Ten loose moulds ride round in the pockets of a turning table, each standing by its own weight on a fixed track. The track sets their height. Angles are from the machine's front, radii from the table's axis, heights from the floor of the well below.

- Each mould has an HDPE keel, 2 mm wide and rounded, lying radially and centred at radius 94.5.
- Keel height: 25 within 72° either side of the front; 5 from 126° either side round the rear.
- At 216° a press bears down with up to 52 N.
- Above height 15 the track must pass through notches in the table, between radii 90 and 98.
- The well is 117 in radius, with a 3 mm cove. It has three pegs 6.2 across and 4 high at radius 105, at 75°, 180° and −75°.
- It is lifted out by hand and washed daily, in hot water.
- 1,000 a year.

Keels slide on this track all day, often dry after washing, so I choose acetal, which runs well against HDPE. It is moulded track up, as one ring without undercuts.

A flat deck, 2.5 mm thick, lies on the well's floor. From it rises a thin wall with a track 2.9 mm wide, narrow enough for the table's notches. Under the press the track is only 2.5 mm above the deck, so the 52 N goes almost straight into the floor.

Between 72° and 126° there is room for a gentle ramp: 20 mm of rise over 72 mm is 15.5°, with 30 mm radii where it meets the level parts.

Moulded acetal shrinks and swells with heat, so round holes would bind on the pegs. Three radial slots leave 1.5 mm of travel either way, 1.4 % of the pegs' radius, and still keep the ring centred. Outwards, its rim has 0.5 mm before it meets the cove. The pegs' uneven spacing lets it lie only one way round.

The part in FreeCAD (millimetres):

```python
"""Ring cam. Three radial slots centre it on the base's pegs however it shrinks or warms, and fit one way round only.

The origin is on the table's axis, 60.5 below the well's floor; x points to the machine's front, z up.
"""

import math

import FreeCAD as App
import Part
from FreeCAD import Vector

WELL_FLOOR = 60.5
CAM_R, CAM_PEG, CAM_PEG_R, CAM_PEG_ANGLES, CAM_SLIP = 113.5, (6.2, 4), 105, (75, 180, -75), 1.5  # the ring cam's rim; its pegs, and their travel in its slots
MOULD_R = 94.5
LIFT, CAM_LOW, CAM_TRACK, RAMP_AT, RAMP_HALF = 20, 65.5, 2.9, 98, 36  # the track's rise, low level and width; the angle of each ramp's middle, and half its length

ORIGIN, X, Y, Z = Vector(0, 0, 0), Vector(1, 0, 0), Vector(0, 1, 0), Vector(0, 0, 1)


def across(face):
    """Stands a face drawn in (y, z) upright, facing the front."""
    return face.rotated(ORIGIN, Vector(1, 1, 1), 120)


def outline(*points):
    """A polygon; a third number rounds that corner."""
    places = [Vector(p[0], p[1], 0) for p in points]
    corners = []
    for i, p in enumerate(points):
        corner = places[i]
        if len(p) > 2:
            back = (places[i - 1] - corner).normalize()
            ahead = (places[(i + 1) % len(places)] - corner).normalize()
            half_angle = back.getAngle(ahead) / 2
            reach = p[2] / math.tan(half_angle)
            middle = corner + (back + ahead).normalize() * (p[2] / math.sin(half_angle) - p[2])
            corners.append((corner + back * reach, middle, corner + ahead * reach))
        else:
            corners.append((corner,))
    edges = []
    for i, corner in enumerate(corners):
        edges.append(Part.LineSegment(corners[i - 1][-1], corner[0]).toShape())
        if len(corner) > 1:
            edges.append(Part.Arc(*corner).toShape())
    return Part.Face(Part.Wire(edges))


def turned(*points):
    """Revolves (radius, z) points about z; a third number rounds that corner."""
    return outline(*points).rotated(ORIGIN, X, 90).revolve(ORIGIN, Z, 360)


def slot(travel, width, height):
    """A slot along x, centred on the origin."""
    a, r = travel / 2, width / 2
    edges = [
        Part.LineSegment(Vector(-a, -r, 0), Vector(a, -r, 0)).toShape(),
        Part.Arc(Vector(a, -r, 0), Vector(a + r, 0, 0), Vector(a, r, 0)).toShape(),
        Part.LineSegment(Vector(a, r, 0), Vector(-a, r, 0)).toShape(),
        Part.Arc(Vector(-a, r, 0), Vector(-a - r, 0, 0), Vector(-a, -r, 0)).toShape(),
    ]
    return Part.Face(Part.Wire(edges)).extrude(Vector(0, 0, height))


deck, top, half = WELL_FLOOR + 2.5, CAM_LOW + LIFT, CAM_TRACK / 2
cam = turned((MOULD_R - 6, WELL_FLOOR), (CAM_R, WELL_FLOOR), (CAM_R - 0.04, deck), (MOULD_R + half + 0.3, deck, 0.8), (MOULD_R + half, top), (MOULD_R - half, top), (MOULD_R - half - 0.3, deck, 0.8), (MOULD_R - 5.9, deck))

ramp = across(outline((-RAMP_HALF - 10, top), (-RAMP_HALF, top, 30), (RAMP_HALF, CAM_LOW, 30), (120, CAM_LOW), (120, top + 5), (-RAMP_HALF - 10, top + 5))).extrude(X * 120)
cam = cam.cut(ramp.rotated(ORIGIN, Z, RAMP_AT))
cam = cam.cut(ramp.mirror(ORIGIN, Y).rotated(ORIGIN, Z, -RAMP_AT))

for angle in CAM_PEG_ANGLES:
    peg_slot = slot(2 * CAM_SLIP, CAM_PEG[0] + 0.4, deck - WELL_FLOOR)
    cam = cam.cut(peg_slot.translated(Vector(CAM_PEG_R, 0, WELL_FLOOR)).rotated(ORIGIN, Z, angle))

result = cam.removeSplitter()
Part.show(result)
```
